- Turning plate of an AGV drive unit. Datum: steering axis and slewing ring's seat on top.
- Inner ring: bore 132 mm, fourteen M8 on 160 mm, grease hole 80.4 mm right, 16 mm rearward.
- Fixed outer ring: underside 3 mm above datum, radius 136 mm.
- Axle lugs below, 88.5 mm ahead and 46 mm behind: M8 screws from above at ±16 mm, 6 mm dowels at ±30 mm. Rear lug: 16.4 kN up, 3.9 sideways. A set screw 58 mm ahead holds the front lug's pin, and is turned from above, through the plate, with a 4 mm key.
- Steering reducer below, 160 mm ahead: pilot 60 mm, four M6 on 70 mm, 6 mm heads on top.
- Two switches 6.4 mm thick, 42° either side of front, radius 142.3 mm.
- Fixed cam: radius 115 to 128.7 mm, reaching 9.5 mm below datum, ±19° wide, at the rear. It must stop steering at 135°.
- Cables pass the middle, 42 mm bundle. Under the plate they are held by three M4 P-clips, and one M5 for the traction motor's leads. Each switch's lead goes down through a 6 mm hole with a grommet.
- Wheels rise to 30 mm below datum.
- Damp dust. 400 a year.

The front lug and the rear lug's outer parts lie under the inner ring, so most of the load passes straight up through the plate. A flat S355 plate, cut to outline and milled, is enough; a casting would need a pattern for no gain in shape.

The disc is 222 mm across and 14 mm thick. The front lug's screw heads would lie under the ring, so all four are sunk 8.5 mm, which leaves 5.5 mm beneath them. A 131.9 mm spigot, 2 mm high, centres the ring.

The nose is only 10 mm thick, its top 4 mm lower. The reducer's 6 mm heads then pass 1 mm under the fixed ring; on a 14 mm nose they would strike it.

Two wings hold the switches in recesses 6.4 mm deep. The cam runs into the same recesses with 0.9 mm under it, and meets their end walls at 180 − 19 − 135 = 26° from the front.

One dowel of each lug has a round hole, the other a slot, so spacing errors don't bind. The 56 mm middle hole has chamfered edges for the cables. Paint protects the plate.

The part in FreeCAD (millimetres):

```python
"""Swivel plate. z = 0 is its underside, on the steering axis, so the brief's datum lies at z = 14; -y is the front and +x the left."""

import math
import FreeCAD as App
import Part
from FreeCAD import Vector

STEER = 135  # steering each way, to the hard stops; the limit switches open 6 degrees before them
LEAD = 0.5  # lead-in chamfer
SLIP, WIDE_SLIP = 0.04, 0.1  # half of the first widens the dowel slots; the second is the spigot's play, taken off its diameter
PITCH = {2: 0.4, 4: 0.7, 5: 0.8, 6: 1, 8: 1.25, 10: 1.5, 12: 1.5, 22: 1, 24: 1.5, 30: 1.5}  # fine from M12 on
CLEAR = {5: 5.5, 6: 6.6, 8: 9}
SPOT = {5: 9.5, 6: 10.5, 8: 14}  # counterbores
DOWEL = 6
DOWEL_SLOT = (7, DOWEL + SLIP / 2)  # length and width: the second dowel of each lug slides in a slot that points at the first
RING_MODULE = 2.5
PINION_TEETH = 21
RING_TEETH = 107
PINION_Y = -RING_MODULE * (PINION_TEETH + RING_TEETH) / 2
BUSH_WALL = 1.5
NOSE_T, DISC_T, DISC_D, NOSE_R = 10, 14, 222, 45
PLATE_SPIGOT_H, CABLE_HOLE, CABLE_EDGE = 2, 56, 1
KEY_HOLE = 7  # for the key of the front pin's set screw
WING_ANGLE, WING_END, WING_FILLET = 42, 16, 8  # each switch's bearing from the front; the wing's end beyond it
WING_R = -PINION_Y * math.cos(math.radians(WING_ANGLE)) + NOSE_R
SWITCH_R, SWITCH_T, SWITCH_PITCH, SWITCH_ROOM = 142.3, 6.4, 9.5, 12
LEDGE_T = NOSE_T - SWITCH_T
LEAD_HOLE, LEAD_HOLE_AT = 6, (156.5, 5)
LEAD_SPOT = 10
LEAD_WEB = 1.5
CLIP_T, CLIP_W, CLIP_HOLE, CLIP_THREAD = 1.2, 10, 4.4, 9
SMALL_CLIP, LARGE_CLIP = (5, 10.5, CLIP_T, CLIP_W, CLIP_HOLE), (10, 13, CLIP_T, CLIP_W, CLIP_HOLE)  # P-clips: bore, its distance from the screw, band and hole
CLIPS = [(SMALL_CLIP, 78, -44, 38), (SMALL_CLIP, -82, 5, -90), (LARGE_CLIP, -57, -52, 180)]  # under the plate: x, y, bearing of the screw
HARNESS_CLIP, HARNESS_CLIP_AT = (22, 19, 1.4, 12, 5.3), (-70, 50, 180)  # takes the vehicle's leads to the traction motor
NIPPLE_R = 82
NIPPLE_ANGLE = 168.75
GREASE_O_RING = (6, 1.5)
GREASE_SINK = 1.2
RECESS_R, RECESS_CORNER = 133, 3.5  # where the cam runs in
REDUCER_PILOT = 60
REDUCER_PCD = 70
LUG_SCREW_X, LUG_DOWEL_X = 16, 30
INNER_BORE = 132
INNER_PCD = 160
INNER_ANGLES = [22.5 * k for k in range(16) if k % 8]  # two of the sixteen places stay free
CAM_HALF = 19
STOP_ANGLE = 180 - CAM_HALF - STEER  # end of the recess, from the front
CASE_FRONT = -73
SET_SCREW_Y = (-58, 24)
FRONT_PLAY = 0.5
FRONT_LUG_T = 27
FRONT_LUG_Y = CASE_FRONT - FRONT_PLAY - BUSH_WALL - FRONT_LUG_T / 2  # its middle
SADDLE_Y = (34, 67)
TONGUE_T = 24
REAR_LUG_Y = SADDLE_Y[0] + TONGUE_T / 2
PLATE_H, PLATE_SPIGOT_D, LUG_SINK = DISC_T + PLATE_SPIGOT_H, INNER_BORE - WIDE_SLIP, 8.5
UP, DOWN = Vector(0, 0, 1), Vector(0, 0, -1)


def polar(radius, angle):
    return radius * math.cos(math.radians(angle)), radius * math.sin(math.radians(angle))


def circle_of(diameter, count, start=0):
    return [polar(diameter / 2, start + 360 * k / count) for k in range(count)]


def drill(points, diameter, depth, z=PLATE_H, way=DOWN):
    return [Part.makeCylinder(diameter / 2, depth, Vector(x, y, z), way) for x, y in points]


def seat(x, y, diameter, depth):
    """A fitting bore with its lead-in, from the underside."""
    lead_in = Part.makeCone(diameter / 2 + LEAD, diameter / 2, LEAD, Vector(x, y, 0))
    return drill([(x, y)], diameter, depth, 0, UP) + [lead_in]


def tap(points, size, depth):
    """Blind threads from the underside, drilled two and a half pitches deeper."""
    return drill(points, size, depth, 0, UP) + drill(points, size - PITCH[size], depth + 2.5 * PITCH[size], 0, UP)


def counterbore(points, size, sink, depth):
    return drill(points, SPOT[size], sink) + drill(points, CLEAR[size], depth)


def dowel_slot(x, y):
    length, width = DOWEL_SLOT
    r = width / 2
    a = length / 2 - r
    wire = Part.Wire([
        Part.LineSegment(Vector(x - a, y - r, 0), Vector(x + a, y - r, 0)).toShape(),
        Part.Arc(Vector(x + a, y - r, 0), Vector(x + a + r, y, 0), Vector(x + a, y + r, 0)).toShape(),
        Part.LineSegment(Vector(x + a, y + r, 0), Vector(x - a, y + r, 0)).toShape(),
        Part.Arc(Vector(x - a, y + r, 0), Vector(x - a - r, y, 0), Vector(x - a, y - r, 0)).toShape(),
    ])
    return Part.Face(wire).extrude(Vector(0, 0, PLATE_H))


def round_corners(prism, points, radius):
    """Rounds the upright edges nearest to the points."""
    upright = [e for e in prism.Edges if e.BoundBox.ZLength > 1]
    edges = [min(upright, key=lambda e: math.hypot(e.CenterOfMass.x - x, e.CenterOfMass.y - y)) for x, y in points]
    return prism.makeFillet(radius, edges)


INNER_POINTS = [polar(INNER_PCD / 2, angle) for angle in INNER_ANGLES]
NIPPLE_AT = polar(NIPPLE_R, NIPPLE_ANGLE)


def on_wing(side, out, back):
    """A point of the left (1) or right (-1) wing: out along the switch's bearing, and back across it."""
    (a, b), (c, d) = polar(out, WING_ANGLE - 90), polar(back, WING_ANGLE)
    return side * (a + c), b + d


def on_disc(side, back):
    """The point of the disc's edge that lies so far back across the wing."""
    return on_wing(side, math.sqrt((DISC_D / 2) ** 2 - back ** 2), back)


def nose_plate():
    """The whole outline, as thick as the nose."""
    x, y = on_wing(1, NOSE_R, 0)
    right, left = [
        [Vector(side * x, PINION_Y + y, 0), Vector(*on_wing(side, WING_R, WING_END), 0), Vector(*on_disc(side, WING_END), 0)]
        for side in (1, -1)
    ]
    wire = Part.Wire([
        Part.Arc(left[0], Vector(0, PINION_Y - NOSE_R, 0), right[0]).toShape(),
        *Part.makePolygon(right).Edges,
        Part.Arc(right[-1], Vector(0, DISC_D / 2, 0), left[-1]).toShape(),
        *Part.makePolygon(left[::-1]).Edges,
    ])
    prism = Part.Face(wire).extrude(Vector(0, 0, NOSE_T))
    return round_corners(prism, [on_disc(side, WING_END) for side in (1, -1)], WING_FILLET)


def switch_recess():
    """Seat of the left limit switch, and the way of the cam up to its hard stop."""
    stop = [polar(r, STOP_ANGLE - 90) for r in (DISC_D / 2, RECESS_R)]
    corners = [*stop, on_wing(1, RECESS_R, -SWITCH_ROOM), on_wing(1, WING_R + 10, -SWITCH_ROOM),
               on_wing(1, WING_R + 10, 2 * WING_END), on_disc(1, 2 * WING_END)]
    points = [Vector(x, y, LEDGE_T) for x, y in corners]
    middle = Vector(*polar(DISC_D / 2, WING_ANGLE - 90), LEDGE_T)
    wire = Part.Wire([*Part.makePolygon(points).Edges, Part.Arc(points[-1], middle, points[0]).toShape()])
    prism = Part.Face(wire).extrude(Vector(0, 0, SWITCH_T))
    return round_corners(prism, stop, RECESS_CORNER)


REDUCER_POINTS = [(x, y + PINION_Y) for x, y in circle_of(REDUCER_PCD, 4, 45)]
LUG_SCREWS = [(side * LUG_SCREW_X, y) for y in (FRONT_LUG_Y, REAR_LUG_Y) for side in (-1, 1)]
LUG_DOWELS = [(side * LUG_DOWEL_X, y) for y in (FRONT_LUG_Y, REAR_LUG_Y) for side in (-1, 1)]
LUG_HOLES, LUG_SLOTS = LUG_DOWELS[::2], LUG_DOWELS[1::2]
SWITCH_POINTS = [on_wing(side, SWITCH_R, way * SWITCH_PITCH / 2) for side in (1, -1) for way in (-1, 1)]
LEAD_POINTS = [on_wing(side, *LEAD_HOLE_AT) for side in (1, -1)]
*CLIP_POINTS, HARNESS_POINT = [(x + polar(size[1], turn)[0], y + polar(size[1], turn)[1]) for size, x, y, turn in (*CLIPS, (HARNESS_CLIP, *HARNESS_CLIP_AT))]
GREASE_SPOT = GREASE_O_RING[0] + 2 * GREASE_O_RING[1]

# the nose is thinner than the disc
recess = switch_recess()
plate = nose_plate().cut([recess, recess.mirror(Vector(0, 0, 0), Vector(1, 0, 0))])
plate = plate.fuse([
    Part.makeCylinder(DISC_D / 2, DISC_T - NOSE_T, Vector(0, 0, NOSE_T)),
    Part.makeCylinder(PLATE_SPIGOT_D / 2, PLATE_SPIGOT_H - LEAD, Vector(0, 0, DISC_T)),
    Part.makeCone(PLATE_SPIGOT_D / 2, PLATE_SPIGOT_D / 2 - LEAD, LEAD, Vector(0, 0, PLATE_H - LEAD)),
]).removeSplitter()

mouth = CABLE_HOLE + 2 * CABLE_EDGE
plate = plate.cut([
    Part.makeCylinder(CABLE_HOLE / 2, PLATE_H),
    Part.makeCone(mouth / 2, CABLE_HOLE / 2, CABLE_EDGE),
    Part.makeCone(CABLE_HOLE / 2, mouth / 2, CABLE_EDGE, Vector(0, 0, PLATE_H - CABLE_EDGE)),
])

holes = [
    *drill([(0, SET_SCREW_Y[0])], KEY_HOLE, PLATE_H),
    *drill(INNER_POINTS, 8, PLATE_H),
    *counterbore(LUG_SCREWS, 8, PLATE_SPIGOT_H + LUG_SINK, PLATE_H),
    *drill(LUG_HOLES, DOWEL, PLATE_H),
    *drill(REDUCER_POINTS, CLEAR[6], PLATE_H),
    *drill(SWITCH_POINTS, 2, PLATE_H),
    *drill(LEAD_POINTS, LEAD_SPOT, PLATE_H - LEAD_WEB),
    *drill(LEAD_POINTS, LEAD_HOLE, PLATE_H),
    *[dowel_slot(x, y) for x, y in LUG_SLOTS],
    *tap(CLIP_POINTS, 4, CLIP_THREAD),
    *tap([HARNESS_POINT], 5, CLIP_THREAD),
    *drill([NIPPLE_AT], GREASE_SPOT, GREASE_SINK, DISC_T),
    *drill([NIPPLE_AT], 6, DISC_T, DISC_T),
    *seat(0, PINION_Y, REDUCER_PILOT, NOSE_T),
]

result = plate.cut(holes).removeSplitter()
Part.show(result)
```
